An action camera of up to 160 g rides above the nose of a small drone, and this part holds it to the top plate while softening the motors' buzz. Take as datum the point on the plate below the camera's tilt axis, x right and y forward. The plate takes M2 screws at (±12.9, 12.4) and (0, −11.8), each through a metal bush 3.5 mm in diameter whose 5 mm flange sits 2.2 mm above the plate.

The camera has two 3 mm fingers, 3.2 mm apart, with 15 mm round ends. An M5 screw along x clamps them against a nut 8 mm across flats, and the pilot sets the tilt by hand. A hard pull-out loads the axis with 6.5 N. The shop makes 2,000 a year and cannot print soft plastics.

Softness against buzz points to TPU, and since the shop cannot print it, the part is moulded, with one slide for the cross hole and nut pocket.

Three prongs take the two fingers: a 3 mm middle one, 3.2 mm slots and 4.3 mm outer ones. The slots have round floors of 8 mm radius, so the 7.5 mm finger ends turn freely. With the axis 9.4 mm up, 1.4 mm of material remains under them.

The left prong has a pocket 7.8 mm across flats. It stretches over the 8 mm nut and keeps it when the camera is off.

The base is 2.4 mm thick, so each bush flange squeezes it by 0.2 mm, and 3.4 mm holes grip the 3.5 mm bushes. A forward pull of 6.5 N at the axis makes 61 N mm at the base, or 2.5 N over the 24.2 mm between front and rear screws. The camera's centre lies higher, so grip and sway remain to be tested.

The model, in CadQuery:

```python
"""Camera mount."""

from math import acos, atan2, cos, hypot, radians, sin
import cadquery as cq

END_POST = (12.9, 70.8)
BUSH_D = 3.5
CORNER_R = 1.1  # on the base's corners, as seen from above
GRIP = 0.1  # the screw holes are this much smaller than the bushes that they keep
ON_CORNER = 30  # turns a hexagon to stand on a corner
CAMERA_Y, CAMERA_Z = 58.4, 9.4
BASE_T, BASE_TAIL_Y, BASE_WAIST = 2.4, -15.2, (9.6, -8.8)
BASE_SHOULDER, BASE_LUG, BASE_LUG_INNER, BASE_NOTCH = (18, 10.4), (14.6, 16), (10.4, 15.6), (6.8, 9.4)
BASE_ARC_R, BASE_SCREW_Y = 36, -11.8
PRONGS_W, PRONG_FOOT, PRONG_R, PLINTH_H = 18, 16.8, 6.8, 0.8
FINGER_T, SLOT_W, SLOT_R, SLOT_CORNER_R = 3, 3.2, 8, 0.4
M5_CLEAR, M5_POCKET_AF, M5_POCKET_DEPTH = 5.2, 7.8, 2.6  # the pocket stretches over the 8 mm nut, and keeps it
MOUNT_SCREWS = [(END_POST[0], END_POST[1] - CAMERA_Y), (-END_POST[0], END_POST[1] - CAMERA_Y), (0, BASE_SCREW_Y)]


def polar(centre, r, angle):
    return centre[0] + r * cos(radians(angle)), centre[1] + r * sin(radians(angle))


def hexagon(across_flats, turn=0):
    """Unturned, two of its corners lie on x."""
    return [polar((0, 0), across_flats / 2 / cos(radians(30)), turn + 60 * i) for i in range(6)]


def make_camera_mount():
    foot = (PRONG_FOOT / 2, BASE_T + PLINTH_H)
    lean = atan2(foot[1] - CAMERA_Z, foot[0]) + acos(PRONG_R / hypot(foot[0], foot[1] - CAMERA_Z))
    shoulder = (PRONG_R * cos(lean), CAMERA_Z + PRONG_R * sin(lean))

    base = (
        cq.Workplane("XY")
        .moveTo(0, BASE_TAIL_Y)
        .lineTo(*BASE_WAIST)
        .radiusArc(BASE_SHOULDER, BASE_ARC_R)
        .lineTo(*BASE_LUG)
        .lineTo(*BASE_LUG_INNER)
        .lineTo(*BASE_NOTCH)
        .lineTo(0, BASE_NOTCH[1])
        .close()
        .extrude(BASE_T)
        .mirror("YZ", union=True)
        .edges("|Z")
        .fillet(CORNER_R)
        .faces(">Z")
        .workplane(origin=(0, 0, 0))
        .pushPoints(MOUNT_SCREWS)
        .hole(BUSH_D - GRIP)
    )
    prongs = (
        cq.Workplane("YZ")
        .moveTo(foot[0], BASE_T / 2)
        .lineTo(*foot)
        .lineTo(*shoulder)
        .threePointArc((0, CAMERA_Z + PRONG_R), (-shoulder[0], shoulder[1]))
        .lineTo(-foot[0], foot[1])
        .lineTo(-foot[0], BASE_T / 2)
        .close()
        .extrude(PRONGS_W / 2, both=True)
    )
    slot = (
        cq.Workplane("YZ", origin=(FINGER_T / 2, 0, CAMERA_Z))
        .circle(SLOT_R)
        .extrude(SLOT_W)
        .edges("%CIRCLE")
        .fillet(SLOT_CORNER_R)
    )
    bolt = (
        cq.Workplane("YZ", origin=(-PRONGS_W / 2, 0, CAMERA_Z))
        .circle(M5_CLEAR / 2)
        .extrude(PRONGS_W)
    )
    pocket = (
        cq.Workplane("YZ", origin=(-PRONGS_W / 2, 0, CAMERA_Z))
        .polyline(hexagon(M5_POCKET_AF, ON_CORNER))
        .close()
        .extrude(M5_POCKET_DEPTH)
    )
    return base.union(prongs).cut(slot).cut(slot.mirror("YZ")).cut(bolt).cut(pocket)


result = make_camera_mount()
```
